Panel builders mark each contactor with its circuit number. The tag that carries this mark sits on two hooks on the contactor's front, and comes off when an accessory needs the hooks.

Positions are from the point midway between the hooks' slots, on the hooks' front faces; y is up.

- Hooks: each 4 mm wide, centred at x = ±6.7, with its lower tip at y = -4. The case's front lies 3.8 mm behind their faces.
- Slots: one through each hook, x = ±5.5 to ±7.2, 2.4 mm high. Each ends 4.75 mm down at a ledge, behind which the space widens outward to x = ±8.
- Live contacts lie 12.5 mm behind the hooks' faces, and the slots open toward them: UL 94 V-0.
- Keep clear of moving buttons above y = 7.6 and of terminal screw heads below y = -5.9.
- Fitted and removed without damage, in air up to 55 °C.
- 200,000 a year.

This is a small writing surface that must hold firmly yet come off again. A plate of 22.4 x 8 mm, 1.2 mm thick, covers both hooks and stays clear of the buttons and screw heads. It overhangs the hooks by 2.5 mm at each side, where a blade can get behind it.

Two clips, 0.8 mm thick and 2 mm wide, pass through the slots. Their barbs catch about 0.4 mm of the ledges. Going in, each clip bends by that much over 5 mm: 1.5 x 0.8 x 0.44 / 5² = 2.1% strain. Unfilled polyamide allows this, and its V-0 grade suits a part that reaches toward live contacts. The barbs slope at the back too, so a pull frees the tag.

The clips stop the tag from shifting sideways, as they meet the slots' outer walls after 0.1 mm. Two short lugs near the lower edge sit 0.2 mm inside the hooks and only back them up.

Injection moulding forms plate, clips and lugs in one shot. The mould parts at the plate's back, and a slide frees the barb of each clip.

CAD program (build123d, mm):

```python
"""Marker tag."""

from build123d import *

DRAFT = 0.5
PLAY = 0.2
THIN = 1.2
BOTH = (1, -1)
HOOK_X = 6.7
HOOK_W = 4
TAG_W = 22.4
TAG_H = 8
CLIP_T, CLIP_W, CLIP_L = 0.8, 2, 5
BARB = 0.5
RAMP = 0.25
MIDDLE = [(0, 0)]


def drafted(w, h, length, r=0, taper=DRAFT):
    """A prism along z that narrows away from its foot; round if h is None."""
    with BuildPart(mode=Mode.PRIVATE) as prism:
        with BuildSketch():
            Circle(w / 2) if h is None else RectangleRounded(w, h, r) if r else Rectangle(w, h)
        extrude(amount=length)
        if taper:
            draft(prism.faces().filter_by(Axis.Z, reverse=True), Plane.XY, taper)
    return prism.part


def boss(spots, w, h, z0, z1, mode=Mode.ADD, r=0, taper=DRAFT):
    """A boss or pocket of w x h at each spot, drafted from z0 to z1."""
    prism = drafted(w, h, abs(z1 - z0), r, taper)
    with Locations(*[(x, y, z0) for x, y in spots]):
        add(prism, rotation=(180 * (z1 < z0), 0, 0), mode=mode)


def barbed(x, thickness, root, catch, ramp=0):
    """The corners of a snap leg that hangs from root, with its barb outward; with a ramp, it can be pulled out again."""
    x0, x1, end = x - thickness / 2, x + thickness / 2, catch - 1.6
    return [(x0, root), (x0, end), (x1 - PLAY, end), (x1 + BARB, catch - 0.3), (x1 + BARB, catch), (x1, catch + ramp), (x1, root)]


with BuildPart() as tag:
    boss(MIDDLE, TAG_W, TAG_H, 0, THIN, r=0.4)
    boss([(s * (HOOK_X - (HOOK_W + CLIP_W) / 2 - PLAY), (THIN - TAG_H) / 2) for s in BOTH], CLIP_W, THIN, 0, -THIN)
    # Two clips snap into the hooks
    with BuildSketch(Plane.XZ):
        Polygon(*barbed(HOOK_X, CLIP_T, 0, -CLIP_L, RAMP), align=None)
        mirror(about=Plane.YZ)
    extrude(amount=CLIP_W / 2, both=True)

result = tag.part
```
